The hood of a bead processor is a bent sheet 4 thick. This piece closes its rear side, seen from the operator, and holds it to the steel chassis.

Datum: x from the turntable's axis toward the processor's own front, which faces the operator's right; z from the bench; y away from the operator, from the chassis wall's outer face.

- Hood: flat top at z = 492 back to x = -222, and a face sloping down and forward at 31.4° from upright, with a 24 mm radius between. The face ends at z = 325; its line runs on through x = 106, z = 205, and the mouth between is open. The hood's edge is bonded to this piece at y = 0.
- Front panel below: upright at x = 92 from z = 100 to 180, then forward to the chin at x = 106, z = 205.
- M3 nuts in the wall at x = -172, z = 449 and x = 45, z = 140.
- Keep clear: a mounting ear at x = -19 to -1 up to z = 114, and a cable entering at x = -120, z = 150.
- Floor at z = 98. Lifts off by hand. Visible edges soft. 150 a year.

The hood's edge needs a broad face to bond to, and the outer edge should be soft. A solid plate gives both, so I rout the cheek from 10 mm white ABS, with no mould to pay for.

Its front outline repeats the hood and the panel below, so the joints lie flush: upright at x = 92, out to the chin, then back up the slope to the flat top. An 8 mm round-over runs along this visible edge and leaves 2 mm of square edge at the joint. Beside the open mouth, from z = 205 to 325, there is no joint, and the plate's inner edge at y = 0 would stay bare and square for 141 mm where a hand reaches in. So it gets a 1 mm round there, routed with the plate turned over. The round stops at the hood's edge, so the joint above it stays flush.

The rear outline is free, and I cut it away on a slant from x = -172, z = 419 to x = 20, z = 100. That clears the mounting ear by more than 10 mm and leaves the cable's entry open. A tab along the top reaches back to x = -222 to support the hood there. Two M3 screws through the plate hold the whole side, one high and one low. The foot ends 2 above the floor.

CAD program (build123d, mm):

```python
"""Far shell cheek. x and z are as in the brief; y runs from the turntable's axis, so the chassis wall's outer face, the brief's y = 0, lies at y = 168."""

import math
from typing import NamedTuple
from build123d import *

RIGHT = (1, 0, 0)
BACK = (0, 1, 0)
UP = (0, 0, 1)
BOTH = (-1, 1)
CUT = Mode.SUBTRACT
HOME = Location()
CLEAR = {2: 2.4, 2.5: 2.9, 3: 3.4, 4: 4.5, 5: 5.5, 6: 6.6, 8: 9}
COUNTERBORE = {2: 4.4, 3: 6.5, 4: 8.2}
BUTTON = "ISO7380"
SUNK = "ISO10642"
BASE_Z = 92
BASE_T = 6
FLOOR_Z = BASE_Z + BASE_T
SHELL_BACK = -222
SHELL_TOP = 492
SHELL_HALF = 178
SHELL_CHEEK = 10
SHELL_R = 8
MOUTH_R = 1
SHELL_LEAN, CHIN_X, CHIN_Z, MOUTH_Z, APRON_X = 31.4, 106, 205, 325, 92
CHASSIS_HALF = SHELL_HALF - SHELL_CHEEK


class Screws(NamedTuple):
    """A set of like screws. heads: where each bears; way: from head to tip; grip: what it passes before it bites; sunk: its counterbore."""
    kind: str
    m: float
    length: float
    grip: float
    way: tuple
    heads: list
    sunk: float = 0

    def nuts(self, frame=HOME, behind=0):
        return [frame * facing(Vector(head) + Vector(self.way) * (self.grip + behind), self.way) for head in self.heads]

    def places(self, *frames):
        return [frame * facing(head, -Vector(self.way)) for frame in frames or [HOME] for head in self.heads]


def facing(point, way):
    """A place at the point, with its z along the way."""
    way = Vector(way)
    return Location(Plane(point, x_dir=BACK if abs(way.X) > 0.9 else RIGHT, z_dir=way))


def inset(corners, by, closed=True):
    """Corners (a, b) or (a, b, radius), each side moved to its left; the arcs keep their centres."""
    points, moved = [Vector(c[0], c[1]) for c in corners], []
    for k, corner in enumerate(corners):
        into, onward = (points[k] - points[k - 1]).normalized(), (points[(k + 1) % len(points)] - points[k]).normalized()
        if not closed:
            into, onward = onward if k == 0 else into, into if k == len(points) - 1 else onward
        shift = Vector(-into.Y - onward.Y, into.X + onward.X) * (by / (1 + into.dot(onward)))
        radius = [r - math.copysign(1, into.cross(onward).Z) * by for r in corner[2:]]
        moved.append(((points[k] + shift).X, (points[k] + shift).Y, *radius))
    return moved


def outline(*corners):
    """A closed sketch through corners (a, b) or (a, b, radius)."""
    points, turns = [Vector(c[0], c[1]) for c in corners], []
    for k, (corner, point) in enumerate(zip(corners, points)):
        back, on = (points[k - 1] - point).normalized(), (points[(k + 1) % len(points)] - point).normalized()
        if len(corner) > 2 and corner[2] > 0:
            half = math.acos(back.dot(on)) / 2
            leg, rise = corner[2] / math.tan(half), corner[2] / math.sin(half) - corner[2]
            turns.append((point + back * leg, point + (back + on).normalized() * rise, point + on * leg))
        else:
            turns.append((point,))
    edges = []
    for turn, following in zip(turns, turns[1:] + turns[:1]):
        if len(turn) == 3:
            edges.append(Edge.make_three_point_arc(*turn))
        if (following[0] - turn[-1]).length > 1e-6:
            edges.append(Edge.make_line(turn[-1], following[0]))
    return Face(Wire(edges))


def folded(corners, thickness):
    """The section of a bent sheet: one face runs through the corners, and the sheet lies to its left."""
    return [*corners, *reversed(inset(corners, thickness, closed=False))]


def slab(axis, start, end, corners, mode=Mode.ADD):
    """Extrudes an outline along an axis. Its corners are (y, z) for "x", (x, z) for "y" and (x, y) for "z"."""
    plane, way = {"x": (Plane.YZ.offset(start), RIGHT), "y": (Plane.XZ.offset(-start), BACK), "z": (Plane.XY.offset(start), UP)}[axis]
    extrude(plane * outline(*corners), amount=abs(end - start), dir=Vector(way) * math.copysign(1, end - start), mode=mode)


def rods(points, way, d, length, mode=Mode.ADD):
    with Locations(*[facing(point, way) for point in points]):
        Cylinder(d / 2, length, align=(Align.CENTER, Align.CENTER, Align.MIN), mode=mode)


def drill(points, way, d, depth):
    rods(points, way, d, depth, CUT)


def clearance(*sets):
    """The holes that screws pass, with their countersinks and counterbores."""
    for s in sets:
        drill(s.heads, s.way, CLEAR[s.m], s.grip)
        if s.kind == SUNK:
            with Locations(*[facing(head, s.way) for head in s.heads]):
                Cone(1.12 * s.m, CLEAR[s.m] / 2, 1.12 * s.m - CLEAR[s.m] / 2, align=(Align.CENTER, Align.CENTER, Align.MIN), mode=CUT)
        if s.sunk:
            drill(s.heads, -Vector(s.way), COUNTERBORE[s.m], s.sunk)


def on_face(z, proud=0):
    """Where the processor's sloping face lies at a height, as (x, z), or a place so far in front of it."""
    lean = math.radians(SHELL_LEAN)
    return CHIN_X - (z - CHIN_Z) * math.tan(lean) + proud * math.cos(lean), z + proud * math.sin(lean)


SHELL_SCREWS = [Screws(BUTTON, 3, 16, SHELL_CHEEK, (0, -s, 0), [(x, s * SHELL_HALF, z) for x, z in ((-172, 449), (45, 140))]) for s in BOTH]
HOOD = [(*on_face(MOUTH_Z),), (*on_face(SHELL_TOP), 24), (SHELL_BACK, SHELL_TOP)]
APRON = [(APRON_X, FLOOR_Z + 2), (APRON_X, 180, 12)]

front = [*APRON, (CHIN_X, CHIN_Z, 12), *HOOD[1:]]
mouth = folded(inset([APRON[1][:2], (CHIN_X, CHIN_Z), HOOD[0]], -2, closed=False), 10)[1:-1]  # a band over the front edge, from the chin to the hood's edge
rim = CHASSIS_HALF, CHASSIS_HALF + 1.5
with BuildPart() as part:
    slab("y", CHASSIS_HALF, SHELL_HALF, [*front, (SHELL_BACK, 419), (-172, 419, 10), (20, FLOOR_Z + 2)])
    face = Plane.XZ.offset(-SHELL_HALF) * outline(*folded(front, -1))
    fillet([e for e in part.edges().filter_by_position(Axis.Y, SHELL_HALF, SHELL_HALF) if face.distance_to(e @ 0.5) < 0.01], SHELL_R)
    with BuildPart(mode=Mode.PRIVATE) as edge:  # the inner edge beside the open mouth, rounded by itself so that the joints stay square
        add(part.part)
        slab("y", *rim, mouth, Mode.INTERSECT)
        fillet([e for e in edge.edges() if abs(face.distance_to(e @ 0.5) - SHELL_CHEEK) < 0.01], MOUTH_R)
    slab("y", *rim, mouth, CUT)
    add(edge.part)
    clearance(*SHELL_SCREWS)

result = part.part
```
